A hollow journal of 139.75 mm diameter swings 12° each way in a steel boss whenever a drill-rod joint is loosened. The boss is 70 mm long and 190 mm across, with a 156 mm bore, and its front end face is the datum. The journal's 160 mm head runs in front of that face, and a lock nut runs behind the boss, 75.5 mm from the head. Grease enters the bore by a 6 mm hole 64 mm behind the datum. A cylinder loads the journal 85 mm in front of the datum, with 19 kN when loosening and up to 31 kN if it stalls the other way. Provide the bearing between journal and boss, radially and under the head. Grit and water are about; 25 are needed yearly.

Slow, short swings under load suit greased phosphor bronze. I turn the bush from cast tube, which saves cutting a 140 mm bore out of solid bar, though the flange still sends over half of the tube to chips.

The outside is 156.09 mm, a press fit in the boss. The 140 mm bore gives 0.25 mm of play before pressing. A 5 mm flange of 180 mm diameter takes the head's rubbing and helps against tipping.

The cylinder's offset tips the journal, so edge pressure matters more than the mean. Over a 73 mm bore with a 6 mm groove in it, 19 kN acting 118 mm from the middle gives about 20 MPa at the edge, and a stall at 31 kN about 33 MPa. The stall is brief, so I accept it.

The body reaches 70 mm deep, flush with the end of the boss, and so covers the inlet. If it stopped at 60 mm, the last 10 mm would form a grease chamber with up to 0.5 mm open between boss and nut, and the grease would leave there instead of creeping 60 mm through the bore's finer play to the loaded front edge. The lead-in chamfer is only 1 mm long, which leaves 2 mm of press fit behind the inlet.

A groove along the outside, 6 mm wide and 3 mm deep, takes the grease from the inlet to 30 mm behind the datum. There a cross hole leads into a ring groove in the bore, 6 mm wide and 2 mm deep. From this the grease has 31 mm to the front edge and 36 mm to the back, so it feeds both. The cross hole is 5 mm, so that the drill stays clear of the grooves' walls. The bush must be pressed in with this hole in line with the inlet: 3 mm out, the inlet is half shut.

The part in CadQuery (millimetres):

```python
"""Trunnion bush."""

import cadquery as cq

PRESS = 0.09
TRUNNION_D = 140
TRUNNION_BORE = 156
TRUNNION_L = 70
BUSH_FLANGE = 5
INLET_Z, RING_Z = -64, -30  # the boss's grease inlet, and the ring groove in the bore
GROOVE_W, FEED_DEPTH, RING_DEPTH, CROSS_HOLE = 6, 3, 2, 5


def turn(*profile):
    """A turned body from its half section (diameter, z)."""
    return (
        cq.Workplane("XZ")
        .polyline([(d / 2, z) for d, z in profile])
        .close()
        .revolve(360, (0, 0), (0, 1))
    )


bore = TRUNNION_D
od = TRUNNION_BORE + PRESS
flange_d = 180
flange = BUSH_FLANGE
length = TRUNNION_L
half = GROOVE_W / 2
ring_d = bore + 2 * RING_DEPTH

body = turn(
    (bore + 2, flange), (bore, flange - 1),
    (bore, RING_Z + half), (ring_d, RING_Z + half), (ring_d, RING_Z - half), (bore, RING_Z - half),
    (bore, 1 - length), (bore + 1, -length), (od - 0.75, -length), (od, 1 - length),
    (od, 0), (flange_d, 0), (flange_d, flange - 0.5), (flange_d - 1, flange),
)

# grease goes from the inlet along the outer groove, and through the cross hole into the ring groove
feed = (
    cq.Workplane("YZ", origin=(od / 2 - FEED_DEPTH, 0, (INLET_Z + RING_Z) / 2))
    .slot2D(RING_Z - INLET_Z + GROOVE_W, GROOVE_W, 90)
    .extrude(FEED_DEPTH + 1)
)
cross_hole = cq.Workplane("YZ", origin=(0, 0, RING_Z)).circle(CROSS_HOLE / 2).extrude(od / 2)

result = body.cut(feed).cut(cross_hole)
```
